- Closes the back of a barbecue's upper part, between two side walls and above the cart top.
- Datum: the centre line, the panel's top face and its outer face.
- The side walls have rear flanges from 706 to 729 mm each side of centre. The cart top lies 260 mm down.
- Deck sheets end 12 mm in front of the outer face, level with the top.
- Plates that tie on the neighbouring cabinets are screwed through the panel 717 mm from centre, 30 and 50 mm down.
- A gas joint sits behind it, 30 mm right of centre and about 80 mm down. Fitters must reach it.
- Hot air must leave through at least 400 cm².
- Rain and grease; 1,500 a year.

Access and air decide this part. It is a single sheet, 1460 mm wide, held by M4 screws from outside, so it comes off without touching the gas pipes.

Two fields of 36 slots let the heat out. Each slot is 80 x 8 mm, about 6.3 cm², so the 72 give 450 cm². They end 645 mm from centre, well clear of the screws at 717. Because all are alike, a turret punch makes each in one hit with the same tool.

The top edge folds forward by 9 mm. This stiffens the long edge and covers the back of the deck, with 3 mm left to the deck sheets. The lower edge stops 1 mm above the cart top so that it can't bind. Besides the four tie-plate holes, each side has screws 132 and 232 mm down. The sheet is 0.8 mm 430 stainless.

The model, in CadQuery:

```python
"""Rear panel.

The origin lies on the ground at the barbecue's front centre; x runs to the right as seen from the front, y to the back and z up.
The panel's outer face is at y = 576 and its top face at z = 912.
"""

import cadquery as cq

SHEET = 0.8
CLEAR = 4.8
VENT_L, VENT_W, VENT_PITCH = 80, 8, (110, 20)
CART_X = 1468 / 2
DEPTH = 576
FLOOR = 118
WORKTOP = 912
TIE_PLATE_Z = 872
GAP = 3
TOP_GAP = 4
DOOR_Z = FLOOR + GAP
DOOR_H = 527
CART_TOP = DOOR_Z + DOOR_H + TOP_GAP
HEAD_X = 730
LID_Y = (88, 564)

SCREW_X = CART_X - 17
PLATE_SCREWS = [(x, z) for x in (-SCREW_X, SCREW_X) for z in (TIE_PLATE_Z - 10, TIE_PLATE_Z + 10)]
REAR_SCREWS = [(x, z) for x in (-SCREW_X, SCREW_X) for z in (680, 780)]

# Folded sheet, with its top edge bent forward
panel = (
    cq.Workplane("YZ", origin=(-HEAD_X, 0, 0))
    .moveTo(DEPTH, CART_TOP + 1)
    .lineTo(DEPTH, WORKTOP - 2 * SHEET)
    .tangentArcPoint((DEPTH - 2 * SHEET, WORKTOP), relative=False)
    .lineTo(LID_Y[1] + 3, WORKTOP)
    .lineTo(LID_Y[1] + 3, WORKTOP - SHEET)
    .lineTo(DEPTH - 2 * SHEET, WORKTOP - SHEET)
    .tangentArcPoint((DEPTH - SHEET, WORKTOP - 2 * SHEET), relative=False)
    .lineTo(DEPTH - SHEET, CART_TOP + 1)
    .close()
    .extrude(2 * HEAD_X)
)

# Vents
for z in (725, 840):
    vents = (
        cq.Workplane("XZ", origin=(0, DEPTH, z))
        .rarray(*VENT_PITCH, 12, 3)
        .slot2D(VENT_L, VENT_W)
        .extrude(3, both=True)
    )
    panel = panel.cut(vents)

# Screw holes
holes = (
    cq.Workplane("XZ", origin=(0, DEPTH, 0))
    .pushPoints(REAR_SCREWS + PLATE_SCREWS)
    .circle(CLEAR / 2)
    .extrude(3, both=True)
)
panel = panel.cut(holes)

result = panel
```
